- The part holds a stacker's hydraulic power pack inside the body. One per truck, 200 a year.
- Datum: x from the fork heel, y from the centreline, z from the floor.
- It can join the bulkhead at x = -274.8 and the side frame at y = -408.9, which is open between x = -456 and -344 at this height.
- The pack sits at z = 640, centred on x = -389, y = -312. Its four M8 screws are 50 mm fore and aft and 77 mm sideways of that centre, and go in from above.
- The oil tank hangs 330 mm below the seat, from x = -464 to -328 and 120 mm wide. The whole pack must slide in from the rear.
- The pack weighs 18 kg with oil.
- Keep clear of a hose beyond y = -216 and a panel behind x = -480.

The tank hangs below its seat and arrives from the rear, so a closed hole would trap it. The shelf is therefore a fork open to the rear, with a slot 126 mm wide. That leaves 3 mm on each side of the tank and 5 mm ahead of it.

Two arms remain, 34 and 29 mm wide, each with two of the M8 threads. I choose 9.53 mm plate, which gives 1.2 diameters of thread without nuts in a place that is hard to reach.

Strength follows easily. At the arms' root, 18 kg × 9.81 × 66 mm / 954 mm³ is 12 MPa, even before the weld to the side frame helps. S235 is ample.

The blank is laser-cut and tapped, then welded along the bulkhead, and to the side frame at both ends of its opening. The slot's inner corners have 8 mm radii. The front outer corner is notched.

The model, in build123d:

```python
"""Pump shelf."""

import math
from build123d import *

T_WALL = 4.76
T_FORK = 6.35
T_DECK = 9.53
SIDES = (-1, 1)  # near, far
BODY_HALF = 420
BODY_FRONT = -270
WALL_IN = BODY_FRONT - T_WALL
FRAME_OUT = BODY_HALF - T_WALL
FRAME_IN = FRAME_OUT - T_FORK
OUTER_Y = 344
PAD_T = 12
CYL_D = 60
CYL_Y = OUTER_Y + PAD_T + CYL_D / 2
TRAY_NEAR = -215
PUMP_AT = (-389, -312)
PUMP_Z = 640
TANK = (150, 120, 330)
PUMP_SCREWS = [(PUMP_AT[0] + a * 50, PUMP_AT[1] + s * 77) for a in SIDES for s in SIDES]
HOSE_X = -288
UP = (0, 0, 1)
DOWN = (0, 0, -1)
FORE = (1, 0, 0)
FAR = (0, 1, 0)
NEAR = (0, -1, 0)
CUT = Mode.SUBTRACT


def outline(plane, corners):
    """A closed sketch through corners (u, v) or (u, v, radius)."""
    spots, legs = [Vector(c[0], c[1]) for c in corners], []
    for k, (corner, spot) in enumerate(zip(corners, spots)):
        back, on = (spots[k - 1] - spot).normalized(), (spots[(k + 1) % len(spots)] - spot).normalized()
        radius, half = corner[2] if len(corner) > 2 else 0, math.acos(max(back.dot(on), -1)) / 2
        reach = radius / math.tan(half)
        legs.append((spot + back * reach, spot + (back + on).normalized() * (radius / math.sin(half) - radius) if radius else None, spot + on * reach))
    with BuildSketch(plane) as sketch:
        with BuildLine():
            for (start, middle, end), following in zip(legs, legs[1:] + legs[:1]):
                if middle is not None:
                    ThreePointArc(start, middle, end)
                if (following[0] - end).length > 1e-6:
                    Line(end, following[0])
        make_face()
    return sketch.sketch


def prism(axis, start, end, corners, mode=Mode.ADD):
    """An outline extruded along an axis; its corners are (y, z) for "x", (x, z) for "y" and (x, y) for "z"."""
    plane, way = {"x": (Plane.YZ.offset(start), FORE), "y": (Plane.XZ.offset(-start), FAR), "z": (Plane.XY.offset(start), UP)}[axis]
    extrude(outline(plane, corners), amount=end - start, dir=way, mode=mode)


def at(point, way=UP, across=None):
    """A place whose z axis points along way."""
    return Location(Plane(point, x_dir=across or (FORE if abs(way[0]) < 0.9 else NEAR), z_dir=way))


def rounds(d, points, way, length, mode=Mode.ADD):
    with Locations(*[at(p, way) for p in points]):
        Cylinder(d / 2, length, align=(Align.CENTER, Align.CENTER, Align.MIN), mode=mode)


def holes(d, points, way, depth):
    rounds(d, points, way, depth, CUT)


def about(width, middle=0):
    return middle - width / 2, middle + width / 2


(y0, y1), front, inner = about(TANK[1] + 6, PUMP_AT[1]), PUMP_AT[0] + TANK[0] / 2 + 3, TRAY_NEAR - 5
with BuildPart() as shelf:
    prism("z", PUMP_Z - T_DECK, PUMP_Z, [(-470, -FRAME_IN), (HOSE_X - 14, -FRAME_IN), (HOSE_X - 14, -CYL_Y + 16, 6), (WALL_IN, -CYL_Y + 16), (WALL_IN, inner), (-470, inner, 5),
                                         (-470, y1), (front - 12, y1, 8), (front - 12, y0, 8), (-470, y0)])
    holes(8, [(x, y, PUMP_Z) for x, y in PUMP_SCREWS], DOWN, T_DECK)

result = shelf.part
```
